- Job: pressure tube and backbone of a rodless air cylinder. A 4 mm thick neck on the piston enters at one end and travels 300 mm through the top.
- Datum: middle of the section.
- Piston and cap spigots: 32 mm bore, H11, axis 5.5 mm up.
- Caps: 52 mm square, 415 mm apart. Four M5 screws on a 41 mm square reach 11.2 mm in.
- Inner sealing strip: a wedge 9.6 mm wide at the bore and 4.6 mm at 22.5 mm up, with snap beads 5 mm wide just above 23.2 mm.
- Cover band: 7 × 0.15 mm, below the top face.
- Wear strips under the piston's yoke: 2 mm wide, at ±10.4 mm, sliding on the top face.
- Sliding guide: 90° noses, 17 mm off the middle, 2.5 mm into top and bottom faces; either side.
- Air passages in the caps: 5 mm, at ±10 mm, 14.5 mm down.
- Switches: T-slots 5.4 mm at the mouth, 7 mm inside, on both sides and underneath.
- Loads: 8 bar; 170 N down or 272 N sideways on the guide.
- 1,500 a year.

Everything but the end threads and bore lead-ins runs the full length, so this is an extrusion in 6063-T6. It is pressed with the slot bridged; the slot is then milled open and bore and seat are sized.

The slot makes the section an open C. At 8 bar each side is pushed out with 0.8 × 32 = 25.6 N/mm, 21.5 mm above the middle of the floor. The floor between bore and lower T-slot is 10.9 mm thick and bends at about 30 MPa. Metal beside the side T-slots stays solid to limit how far the slot opens. Closed voids elsewhere save mass and leave about 2 mm of wall round the bore.

The seat runs out into the bore without a step, so piston seals can cross it. The band's bed is 7.3 mm wide and 0.2 mm deep. Two 6 mm galleries fit below the raised bore. Vee grooves are 7 mm wide and 3 mm deep, so the noses bear on their flanks. The end threads are 14 mm deep.

CAD program (CadQuery, mm):

```python
"""Barrel."""

import math
import cadquery as cq

STROKE = 300
END_TO_YOKE = 77.5
LENGTH = STROKE + 2 * END_TO_YOKE
SIZE, CORNER_R, CAP_L, SCREW_SQUARE = 52, 2.5, 20, 41
HALF, BARREL_L = SIZE / 2, LENGTH - 2 * CAP_L
BORE, BORE_Z = 32, 5.5  # the bore lies toward the slot
CORNERS = [(a * SCREW_SQUARE / 2, b * SCREW_SQUARE / 2) for a in (-1, 1) for b in (-1, 1)]
M5 = (5, 0.8, 4.2)
VEE_AT, VEE_W, VEE_DEPTH, GROOVE_EDGE_R = 17, 7, 3, 0.5
TEE_Z, TEE_MOUTH, TEE_W, TEE_LIP, TEE_DEPTH = -5.7, 5.4, 7, 1.2, 4.6  # T-slot for cylinder switches
SCOOP = [(HALF, 11), (25.4, 6.9), (24, 3), (HALF, 2.4)]
SLOT_W, THROAT_W, THROAT_Z = 5.3, 4.6, 23.2  # the sealing strip's beads snap in over the throat
SEAT_W, SEAT_ROOT_Z = 9.6, 22.5  # the strip's tapered seat runs out into the bore, so that its edges stay tight when the slot opens
SEAT_EDGE_Z = BORE_Z + math.sqrt(BORE ** 2 - SEAT_W ** 2) / 2
SEAT = [(SEAT_W / 2, SEAT_EDGE_Z), (THROAT_W / 2, SEAT_ROOT_Z)]
BAND_BED_W, BAND_Z = 7.3, 25.8
GALLERY_D, GALLERY_Y, GALLERY_Z = 6, 10, -14.5
VOIDS = [[(8.9, 21.6), (14.3, 16.8), (15.8, 16.8), (15.8, 20.8), (12.6, 24), (8.9, 24)],
         [(18.3, 8.2), (23.4, 8.2), (23.8, 12.4), (21.6, 14.8), (16, 14.8)],
         [(7, -20.4), (7, -24), (12.6, -24), (15.4, -21.2), (15.4, -19.8)]]
VOID_R, BARREL_THREAD, BORE_LEAD = 0.6, 14, (0.5, 0.87)


def both_sides(half):
    """A closed outline from its half on the +y side."""
    return [*half, *((-y, z) for y, z in reversed(half) if y)]


def vee(middle):
    """Corners of a guide groove: (along the face, height of the face)."""
    root = VEE_W / 2 - VEE_DEPTH
    return [(middle - VEE_W / 2, HALF), (middle - root, HALF - VEE_DEPTH), (middle + root, HALF - VEE_DEPTH), (middle + VEE_W / 2, HALF)]


def groove_edge(edge):
    """Whether a lengthwise edge is the mouth of a groove, other than the scoop's upper edge."""
    c = edge.Center()
    low, high = sorted((abs(c.y), abs(c.z)))
    return high > HALF - 0.01 and low < HALF - CORNER_R - 0.01 and abs(c.z - SCOOP[0][1]) > 0.01


section = cq.Workplane("YZ", origin=(-BARREL_L / 2, 0, 0))

barrel = section.rect(SIZE, SIZE).extrude(BARREL_L).edges("|X").fillet(CORNER_R)

vees = section.polyline(vee(-VEE_AT)).close().polyline(vee(VEE_AT)).close().extrude(BARREL_L)
for turn in (0, 90, 180, 270):
    barrel = barrel.cut(vees.rotate((0, 0, 0), (1, 0, 0), turn))

tee = (
    section.center(0, -HALF + (TEE_LIP + TEE_DEPTH) / 2)
    .rect(TEE_W, TEE_DEPTH - TEE_LIP)
    .extrude(BARREL_L)
    .edges("|X")
    .fillet(0.5)
    .union(section.center(0, -HALF).rect(TEE_MOUTH, 2 * TEE_DEPTH).extrude(BARREL_L))
)
barrel = barrel.cut(tee)
for turn in (-90, 90):
    barrel = barrel.cut(tee.rotate((0, 0, 0), (1, 0, 0), turn).translate((0, 0, TEE_Z)))

scoop = section.moveTo(*SCOOP[0]).threePointArc(SCOOP[1], SCOOP[2]).lineTo(*SCOOP[3]).close().extrude(BARREL_L)
barrel = barrel.cut(scoop).cut(scoop.mirror("XZ"))

# The edges of the grooves are blended
barrel = barrel.edges("|X").filter(groove_edge).fillet(GROOVE_EDGE_R)

for corners in VOIDS:
    void = section.polyline(corners).close().extrude(BARREL_L).edges("|X").fillet(VOID_R)
    barrel = barrel.cut(void).cut(void.mirror("XZ"))

barrel = barrel.cut(
    section.pushPoints([(-GALLERY_Y, GALLERY_Z), (GALLERY_Y, GALLERY_Z)]).circle(GALLERY_D / 2).extrude(BARREL_L)
)
barrel = barrel.cut(section.pushPoints(CORNERS).circle(M5[2] / 2).extrude(BARREL_L))

# The bore with the strip's seat and the slot's throat
slot_z = THROAT_Z + (SLOT_W - THROAT_W) / 2
slot = both_sides([*SEAT, (THROAT_W / 2, THROAT_Z), (SLOT_W / 2, slot_z), (SLOT_W / 2, BAND_Z), (BAND_BED_W / 2, BAND_Z), (BAND_BED_W / 2, HALF)])
barrel = barrel.cut(
    section.polyline(slot).threePointArc((0, BORE_Z - BORE / 2), slot[0]).close().extrude(BARREL_L)
)

threads = section.pushPoints(CORNERS).circle(M5[0] / 2).extrude(BARREL_THREAD)
# Lead-in for the piston seals and the spigot's O-ring
lead = cq.Workplane(
    obj=cq.Solid.makeCone(
        BORE / 2 + BORE_LEAD[0], BORE / 2, BORE_LEAD[1],
        cq.Vector(-BARREL_L / 2, 0, BORE_Z), cq.Vector(1, 0, 0),
    )
)
for turn in (0, 180):
    barrel = barrel.cut(threads.rotate((0, 0, 0), (0, 0, 1), turn))
    barrel = barrel.cut(lead.rotate((0, 0, 0), (0, 0, 1), turn))

result = barrel
```
